Gripper fingers are changed on the machine and must return to the same place. Two centring sleeves between each finger and its jaw see to this; four serve one gripper, so 1,600 are needed a year.
- Seats: 10 H7, 3 mm deep in the jaw and 3 mm deep in the finger, facing each other on one axis, each with a 0.3 mm chamfer.
- An M6 screw passes through the middle and clamps finger and jaw face to face.
- Sideways force on a finger: up to 550 N, shared by two sleeves and the friction of the joint.
- Pushed in and pulled out by hand many times, without wear that shows as play.

The finger must clamp on the jaw's face, never on the sleeve. The two seats give 6 mm of depth, so the sleeve is 5.8 mm long and always leaves 0.2 mm free.

Its outside measures 9.98 mm, small enough to push in by hand and close enough to locate the finger. The bore of 6.6 mm clears the M6 screw and leaves a wall of 1.7 mm. Chamfers of 0.3 mm at the ends help it find its seats.

Repeated changes would wear a soft ring, so it is turned from C45, hardened, and ground on the outside.

The model, in OpenSCAD:

```openscad
// Jaw sleeve.

$fn = 96;

lead = 0.3;  // lead-in chamfer round the outside of both ends
jaw_sleeve = [10, 6.6, 5.8];  // outside, bore, length
sleeve_play = 0.02;
eps = 0.01;

module sleeve(outside, bore, length) {
    difference() {
        union() {
            cylinder(h = lead, r1 = outside / 2 - lead, r2 = outside / 2);
            translate([0, 0, lead])
                cylinder(h = length - 2 * lead, d = outside);
            translate([0, 0, length - lead])
                cylinder(h = lead, r1 = outside / 2, r2 = outside / 2 - lead);
        }
        translate([0, 0, -eps])
            cylinder(h = length + 2 * eps, d = bore);
    }
}

sleeve(jaw_sleeve[0] - sleeve_play, jaw_sleeve[1], jaw_sleeve[2]);
```
